Each robot has three wrist drums with a plastic lid, and we build 200 robots a year, so this is 600 seals. The seal keeps dust and splashes off a drive board, and it fills the visible gap between drum and lid.

Take the rim's centre on the drum's axis as the datum. The drum is 88 mm outside and 80 inside, and its rim slants by 19°. The lid's outer edge is 6.5 higher at the axis and slants the same way by 14.5°, so the gap outside is a wedge.

Inside that edge the lid has a tongue, about 83 to 86.4 mm in diameter. It ends parallel to the rim, 2 mm higher. Hard stops under three M3 screws fix that height. The lid comes off for service and must go back without adhesive.

Two jobs, so two shapes in one ring: a foot that seals and a trim that fills the wedge. Since the height changes all the way round, it can't be cut from strip or sheet. I press it in EPDM in a two-part mould.

The foot lies on the rim from 81.2 to 88.8 mm in diameter and is 2.5 high. The tongue stops at 2, which squeezes it by a fifth. The hard stops set that, however tight the screws are.

The trim is 1 mm thick and stands outside the tongue. Its height follows the two slants, from 2.7 on the rim's high side to 10.3 opposite. The outside is 88.8, so it stands 0.4 proud of the drum and hides small mismatches between casting and lid. The wedge also lets it fit in one position only.

The model, in build123d:

```python
"""Wrist lid gasket. z runs up the drum's axis toward the lid; the rim's centre lies at z = 82.5."""

from collections import namedtuple
from types import SimpleNamespace as Sizes
from build123d import *

Bearing = namedtuple("Bearing", "code bore outside width split tight")  # tight: interference of its pressed ring, on the radius
B6005, B6805 = Bearing(6005, 25, 47, 12, 32, 0.003), Bearing(6805, 25, 37, 7, 28.8, 0.003)  # the motors' shafts are k5
B6803 = Bearing(6803, 17, 26, 5, 19.9, 0.003)
Clip = namedtuple("Clip", "d groove t band lug")
CLIP_16 = Clip(16, 15.2, 1, 2.2, 3.7)
CLIP_24 = Clip(24, 22.9, 1.2, 3, 4.4)


def spaced(count, first=0):
    return [first + 360 * k / count for k in range(count)]


def chamfered(points):
    """A closed outline in which each corner (u, v, c) is broken by c."""
    out = []
    for before, corner, after in zip([points[-1], *points], points, [*points[1:], points[0]]):
        here = Vector(corner[:2])
        ends = [here + (Vector(p[:2]) - here).normalized() * corner[2] for p in (before, after)] if len(corner) > 2 else [here]
        out += [(round(p.X, 4), round(p.Y, 4)) for p in ends]
    return out


def outline(points, plane=Plane.XY):
    return plane * Face(Wire.make_polygon(chamfered(points)))


def section(points):
    """Half section (r, z) of a round piece."""
    return outline(points, Plane.XZ)


def ring(r0, r1, z0, z1):
    return section([(r0, z0), (r1, z0), (r1, z1), (r0, z1)])


Seam = namedtuple("Seam", "neck spigot width band screw length count")
SHOULDER_SEAM, ELBOW_SEAM, WRIST_SEAM = Seam(72, 67, 11, 1.5, 4, 12, 12), Seam(57, 52, 11, 1.5, 4, 12, 8), Seam(42.5, 38.5, 8, 1.2, 3, 10, 6)
SHOULDER = Sizes(
    name="Shoulder", seam=SHOULDER_SEAM, r=74, axis=87, top=180, rim=(148, 13), skirt=(157, 9), crown=11, badge=53,
    lid_r=65.5, lid_angles=spaced(4, 45), seal=(62.5, 8), web=9, out_r=31, out_screw=(8, 20, 8), out_pilot=18,
    size=32, gear_r=69, gear_z=(11, 27, 30, 40, 54), race_r=48, body_r=62, cup_r=41, gear_pilot=45, bolt_r=62.5, bolt=(6, 40, 10),
    flange=6, ledge=12, ledge_r=57, casing_r=54, bearing=B6005, stator=(95, 58, 30, 7), rotor_seat=32, plate_screw=20,
    lead=3, lead_hole=8, lead_out=48, spring_t=0.7, spring_h=1, rated=280, peak=350, speed=120)
ELBOW = Sizes(
    name="Elbow", seam=ELBOW_SEAM, r=59, axis=70, top=139, rim=(115, 13), skirt=(122, 9), crown=7, badge=43,
    lid_r=50.5, lid_angles=spaced(4, 45), seal=(47.5, 7), web=8, out_r=24, out_screw=(6, 16, 8), out_pilot=15,
    size=25, gear_r=53.5, gear_z=(9, 21, 23, 30, 40), race_r=33, body_r=43, cup_r=31.5, gear_pilot=33.5, bolt_r=48, bolt=(5, 30, 8),
    flange=5, ledge=10, ledge_r=43, casing_r=41.5, bearing=B6805, stator=(70, 43, 22, 5), rotor_seat=28, plate_screw=16,
    lead=1.8, lead_hole=5, lead_out=44, spring_t=0.6, spring_h=0.8, rated=120, peak=160, speed=180)
WRIST = Sizes(
    name="Wrist", seam=WRIST_SEAM, r=44, axis=50, top=110, rim=(82.5, 19), skirt=(89, 14.5), crown=7, badge=32,
    lid_r=36, lid_angles=spaced(3, 60), seal=(35, 5), web=6, out_r=16, out_screw=(5, 12, 6), out_pilot=10,
    size=17, gear_r=39.5, gear_z=(7, 15, 15, 22, 29), race_r=23.5, body_r=31.5, cup_r=21.5, gear_pilot=24, bolt_r=35.5, bolt=(4, 25, 6),
    flange=4, ledge=8, ledge_r=31.5, casing_r=31, bearing=B6803, stator=(50, 30, 14, 3.5), rotor_seat=19.5, plate_screw=12,
    lead=1.8, lead_hole=5, lead_out=32.5, spring_t=0.4, spring_h=0.55, rated=39, peak=54, speed=180)
LARGE = Sizes(name="Large", tube=(14, 16), bush=(18, 10), shaft_bore=17, shaft_end=24, flat=11, clip=CLIP_24, disc_r=28, clutch_r=19, rings=(12, 13, 16),
              board_r=42, board_hole=16, post_r=37, lead_r=31, wire=3.6, socket=(20, 10, 9), pin=3, motor_pin=2, tube_socket=24, neck_socket=29)
SMALL = Sizes(name="Small", tube=(8, 10), bush=(12, 8), shaft_bore=11, shaft_end=16, flat=7.2, clip=CLIP_16, disc_r=19, clutch_r=13, rings=(9, 11, 14.5),
              board_r=31, board_hole=11, post_r=27, lead_r=21.5, wire=2.2, socket=(12, 8, 7), pin=1.5, motor_pin=1.1, tube_socket=17, neck_socket=20)
SHOULDER.kit, ELBOW.kit, WRIST.kit = LARGE, LARGE, SMALL
SHELL_WALL = 4
GASKET = Sizes(width=3.4, free=2.5, fitted=2, trim=1, proud=0.4)  # its foot is squeezed by a fifth under the lid's tongue
PILOT = 2  # length of the pilots on gear and end plate
BRAKE = Sizes(stem=5, head=8, head_h=3, spring=4, gap=0.5, disc=2, lining=1, washer=1.5, shim=0.5, teeth=6, bridge=11, coil=12, coil_h=19, posts=(3.5, 11),
              stem_in=8.5, stroke=3, plunger=2.5, play=0.05)
BOARD_POST = 25
READER_T, READER_GAP = 0.95, 0.75  # the optical reader under the board works across 0.5 to 1, at up to 60000 lines a second
RING_TOP = BOARD_POST - READER_T - READER_GAP  # above the end plate
RING = Sizes(hub=3, height=5, lip=0.5, screw_angle=250)  # the code disc's seat on the shaft; the output ring
for j in (SHOULDER, ELBOW, WRIST):
    j.bore = j.r - SHELL_WALL
    j.seat = j.gear_z[4] + j.flange  # the ledge that the cartridge is screwed to
    j.front_bearing = j.gear_z[4] + PILOT + 1.5
    j.floor = j.front_bearing + j.bearing.width
    j.stack = j.floor + 1 + j.stator[3]  # where the stator's iron begins
    j.rear_bearing = j.stack + j.stator[2] + j.stator[3] + 0.5
    j.casing_end = j.rear_bearing + PILOT
    j.plate = j.rear_bearing + j.bearing.width + 4
    j.plate_r = (j.stator[0] / 2 + j.casing_r) / 2
    j.disc = j.plate + BRAKE.spring + BRAKE.head_h + BRAKE.gap
    j.washers = (j.disc - BRAKE.lining - BRAKE.washer, j.disc + BRAKE.disc + BRAKE.lining)
    j.clutch = (j.washers[0] - j.spring_h - BRAKE.shim, j.washers[1] + BRAKE.washer)  # between its circlips
    j.code_disc = j.clutch[1] + j.kit.clip.t
    j.shaft_top = j.code_disc + RING.hub
    j.board = j.plate + BOARD_POST
    j.dish = j.gear_z[0] - j.web
    j.tube = (j.dish + 2, j.plate + RING_TOP - RING.lip)


def slant(height_and_angle, lift=0):
    """The plane of a lid's seam, highest toward +x."""
    height, angle = height_and_angle
    return Plane(Pos(0, 0, height + lift) * Rot(0, -angle, 0))


j = WRIST

outside = j.r + GASKET.proud
with BuildPart() as gasket:
    revolve(ring(j.r - GASKET.width, outside, j.axis, j.top))
    split(bisect_by=slant(j.rim, GASKET.free), keep=Keep.BOTTOM)
    revolve(ring(outside - GASKET.trim, outside, j.axis, j.top))
    split(bisect_by=slant(j.rim), keep=Keep.TOP)
    split(bisect_by=slant(j.skirt), keep=Keep.BOTTOM)

result = gasket.part
```
